- Function: clamps the eye of a heavy drive rod onto its pivot pin in a robot, against a collar at the eye's far side.
- Eye: iron, 45 mm bore with a 1 mm chamfer, outer face flat.
- Pin: ends 4 mm inside that face, with an M12 thread on its axis.
- Screw: M12 socket head, class 12.9, set with thread locker and tightened to 100 N m, which gives about 50 kN.
- The joint reverses its load with every move and must not work loose.
- The outside is exposed to dust and cleaning.
- Two on each robot: 800 a year.

All 50 kN enters at the screw's head and leaves at the eye's face, about 17 mm further out, so the plate works as a thick disc in bending. I estimate about 400 MPa, still to be tested. That rules out mild steel and points to 42CrMo4, quenched and tempered to yield at 650 MPa or more, turned from bar, parted off and painted. The faces under the screw's head and against the eye stay bare, since paint there would creep and slacken the screw.

The disc is 56 mm across and 10 mm thick. It overlaps the chamfered bore by about 4 mm all round, and presses on the iron with 50,000/640 = 78 MPa. A boss 28 mm across adds 2 mm under the screw's head, where the bending is greatest.

A 44.5 mm spigot, 3 mm deep, centres the plate in the eye. It stops 1 mm short of the pin, so the whole clamping force goes into the eye.

The part in build123d (millimetres):

```python
"""Drive plate."""

import math
from collections import namedtuple
from functools import cache
from build123d import *

X, Y, Z = Vector(1, 0, 0), Vector(0, 1, 0), Vector(0, 0, 1)
DRAFT = math.tan(math.radians(1.5))
STOCK = 3
LEAD = 1  # lead-in chamfer
METRIC = {3: (0.5, 3.4, 5.5, 2.5), 4: (0.7, 4.5, 7, 3), 5: (0.8, 5.5, 8.5, 4), 6: (1, 6.6, 10, 5), 8: (1.25, 9, 13, 6), 10: (1.5, 11, 16, 8),
          12: (1.75, 13.5, 18, 10), 16: (2, 17.5, 24, 14), 20: (2.5, 22, 30, 17)}
Taper = namedtuple("Taper", "name bore od wide cone cup inner_r outer_r roller rollers angle lean apex reach grams")  # the catalogue's sizes
DRIVE_BEARING = Taper("33210", 50, 90, 32, 32, 24.5, 1.5, 1.5, 9.6, 19, 15.4, 13.55, -128.3, 147.4, 850)
END_PLATE_D = 56
END_PLATE_THICK = 12
END_SPIGOT = 3
Duty = namedtuple("Duty", "bearing boss_r cap_r cap_n cap_start seal mouth shim eye fillet cap washer")
HEAVY = Duty(DRIVE_BEARING, 58, 51, 3, 30, (60, 75, 8), 86, 70, 45, 1.2, "Drive cap", "Wide washer")


def frame(at, way=Z, x=None):
    """A place whose z points along way."""
    way = Vector(way)
    return Plane(Vector(at), x_dir=x or (Y if abs(way.X) > 0.9 else X), z_dir=way).location


def turned(profile, at=(0, 0, 0), way=Z):
    """An outline of (r, z), revolved."""
    return Solid.revolve(Face(Wire.make_polygon([(r, 0, z) for r, z in profile])), 360, Axis.Z).moved(frame(at, way))


def point(u, v, level, along):
    return Vector({"x": (level, u, v), "y": (u, level, v), "z": (u, v, level)}[along])


def belt(circles, level, along="y", inset=0.0):
    """The outline of a belt laid anticlockwise round circles (u, v, radius); a negative radius is a hollow."""
    circles = [(u, v, r - inset) for u, v, r in circles]
    on = lambda c, a: point(c[0] + c[2] * math.sin(a), c[1] - c[2] * math.cos(a), level, along)
    if len(circles) == 1:
        return Wire([Edge.make_circle(circles[0][2], Plane(point(*circles[0][:2], level, along), z_dir=point(0, 0, 1, along)))])
    pairs = list(zip(circles, circles[1:] + circles[:1]))
    ways = [math.atan2(b[1] - a[1], b[0] - a[0]) - math.asin((b[2] - a[2]) / math.dist(a[:2], b[:2])) for a, b in pairs]
    edges = []
    for k, (a, b) in enumerate(pairs):
        sweep = (ways[k] - ways[k - 1]) % math.tau - (math.tau if a[2] < 0 else 0)
        edges += [Edge.make_three_point_arc(*(on(a, ways[k - 1] + sweep * t) for t in (0, 0.5, 1))), Edge.make_line(on(a, ways[k]), on(b, ways[k]))]
    return Wire(edges)


def oblong(u0, u1, v0, v1, r):
    return [(u0 + r, v0 + r, r), (u1 - r, v0 + r, r), (u1 - r, v1 - r, r), (u0 + r, v1 - r, r)]


def slab(circles, a, b, widest=None, edge=(0, 0), along="y"):
    """A belt outline drawn out from a to b. With widest it has draft both ways from that level; edge rounds its two ends."""
    if widest is None:
        solid = Solid.extrude(Face(belt(circles, a, along)), point(0, 0, b - a, along))
    else:
        solid = Solid.make_loft([belt(circles, level, along, abs(level - widest) * DRAFT) for level in sorted({a, widest, b})], ruled=True)
    axis = point(0, 0, 1, along)
    for level, radius in zip((a, b), edge):
        if radius:
            solid = solid.fillet(radius, [e for e in solid.edges() if all(abs(e.position_at(t).dot(axis) - level) < 1e-3 for t in (0, 0.5, 1))])
    return solid


Seat = namedtuple("Seat", "at way face steps over free", defaults=[(), STOCK + 1, ()])  # a round face, and bores (diameter, depth) in it; free: those that fit nothing
Pad = namedtuple("Pad", "at way wide high over turn", defaults=[STOCK + 1, 0])  # a flat face
Holes = namedtuple("Holes", "spots way d depth thread pitch reamed", defaults=[0, 0, False])
CUTTER_R = 10  # the radius that the end mill leaves in the corners of a pad


def cutters(feature):
    """The room that a machined feature takes out."""
    if isinstance(feature, Pad):
        w, h = feature.wide / 2, feature.high / 2
        return [slab(oblong(-w, w, -h, h, CUTTER_R), 0, feature.over, along="z").moved(frame(feature.at, feature.way) * Rot(0, 0, feature.turn))]
    if isinstance(feature, Seat):
        top = feature.face / 2 or feature.steps[0][0] / 2
        profile, level = [(0, feature.over or 1), (top, feature.over or 1), (top, 0)], 0
        for k, (d, depth) in enumerate(feature.steps):
            led_in = (k or feature.face) and d not in feature.free
            profile += [(d / 2 + LEAD, level), (d / 2, level - LEAD)] if led_in else [(d / 2, level)]
            profile.append((d / 2, level := -depth))
        return [turned(dict.fromkeys(profile + [(0, level)]), feature.at, feature.way)]
    r, (major, length) = feature.d / 2, feature.thread or (feature.d, 0)
    thread = [(major / 2, -length), (r, -length)] if length else []
    profile = [(0, 0.5), (major / 2, 0.5), *thread, (r, -feature.depth), (0, -feature.depth - r * math.tan(math.radians(31)))]
    return [turned(profile, p, feature.way) for p in feature.spots]


def machine(features):
    """Cuts faces and bores, then holes, from the part that is being built."""
    for kind in (Pad, Seat, Holes):
        if rooms := [room for f in features if isinstance(f, kind) for room in cutters(f)]:
            add(rooms, mode=Mode.SUBTRACT)


Turned = namedtuple("Turned", "start outside inside cuts radius lead", defaults=[(), (), 0, None])


def outline(piece):
    """Half the section of a turned piece, with a chamfer on every corner that stands out, and the 20 degree cone of DIN 3760 at its lead."""
    run = lambda steps: [(d / 2, z) for (d, to), since in zip(steps, [piece.start] + [z for _, z in steps]) for z in (since, to)]
    corners, points = run(piece.outside) + run(piece.inside or [(0, piece.outside[-1][1])])[::-1], []
    for k, (a, b, c) in enumerate(zip(corners[-1:] + corners, corners, corners[1:] + corners[:1])):
        radial = axial = min(LEAD if b[0] > 40 else LEAD / 2, math.dist(a, b) / 4, math.dist(b, c) / 4)
        if b[1] == piece.lead and k < 2 * len(piece.outside):
            radial = round(0.8 + 0.04 * b[0], 1)
            axial = radial / math.tan(math.radians(20))
        if b[0] > 0 and radial > 0.1 and (b[0] - a[0]) * (c[1] - b[1]) > (b[1] - a[1]) * (c[0] - b[0]):
            points += [tuple(u + (v - u) * (radial if p[1] == b[1] else axial) / math.dist(b, p) for u, v in zip(b, p)) for p in (a, c)]
        else:
            points.append(b)
    return points


def shoulders(piece):
    """The corners (r, z) that get the piece's radius."""
    return [(min(a, b) / 2, z) for (a, z), (b, _) in zip(piece.outside, piece.outside[1:]) if piece.radius and abs(a - b) / 2 > piece.radius + 1]


def revolved(piece):
    with BuildPart() as part:
        with BuildSketch(Plane.XZ) as section:
            Polygon(*outline(piece), align=None)
            if corners := [v for v in section.vertices() if any(math.dist((v.X, v.Y), p) < 1e-3 for p in shoulders(piece))]:
                fillet(corners, piece.radius)
        revolve(axis=Axis.Z)
        machine(piece.cuts)
    return part.part


def end_plate(duty, *cuts):
    """Draws the eye against its pin's collar. Its screw is tightened to 100 N m, for 50 kN: about 400 MPa in the plate."""
    return Turned(-END_SPIGOT, [(duty.eye - 0.5, 0), (END_PLATE_D, END_PLATE_THICK - 2), (28, END_PLATE_THICK)], [(METRIC[12][1], END_PLATE_THICK)], cuts)


DRIVE_PLATE = end_plate(HEAVY)


@cache
def make_drive_plate():
    return revolved(DRIVE_PLATE)


result = make_drive_plate()
```
